- Clamps the fixed axle of a hub motor up into its swing arm, so that it can neither drop nor turn.
- Datum: the axle's axis, below the middle of the arm.
- The arm is 30 mm wide along the axle. Four M6 threads in its underside lie 7 mm to each side along the axle and 15 mm to each side across it.
- The axle is 16 mm thick. Its flat looks down, is 7 mm wide and stands 0.7 mm below the arm's underside.
- The motor turns the axle with up to 15 N m, in both directions.
- The joint sits just above the floor of an indoor robot and sees dust and mopping water.
- 6,000 are needed a year.

The motor's torque tries to rock the flat over its edge, so the clamp force must hold it down. Four M6 screws, tightened to 3 N m over the drag of their thread-locking patch, give about 3 / (0.2 x 0.006) = 2.5 kN each, 10 kN in all. On half of the flat's width that holds 10 kN x 3.5 mm = 35 N m, against 15.

The cap bridges the 0.7 mm gap, so all of the force reaches the flat, and the cap bends between screws 30 mm apart. At 8 mm thickness and 30 mm width the stress is 5,000 x (15 - 1.75) / (30 x 8² / 6) = 207 MPa, below the 235 MPa of S235. At 6 mm it would be 368 MPa and the cap would yield. For the same reason the screws must not be tightened much further.

The shape is a plain 30 x 48 mm plate with four 6.6 mm holes, laser-cut and zinc-plated.

CAD program (build123d, mm):

```python
"""Axle cap. It bears on the axle's flat and stands clear of the arm. Its four screws are tightened crosswise, to 3 N m over their patch's running torque.

The origin is the middle of the cap's underside, 15.2 mm below the axle's axis. x runs along the axle, z up.
"""

from build123d import *

ARM_W = 30
CLAMP_PITCH, CAP_T = (14, 30), 8


def grid(across, along):
    return [(x * across / 2, y * along / 2) for x in (-1, 1) for y in (-1, 1)]


def bore(places, d, depth=12):
    """Round holes that reach depth to each side of their places."""
    with Locations(*places):
        Cylinder(d / 2, 2 * depth, mode=Mode.SUBTRACT)


with BuildPart() as cap:
    with BuildSketch():
        RectangleRounded(ARM_W, CLAMP_PITCH[1] + 18, 4)
    extrude(amount=CAP_T)
    bore(grid(*CLAMP_PITCH), 6.6)

result = cap.part
```
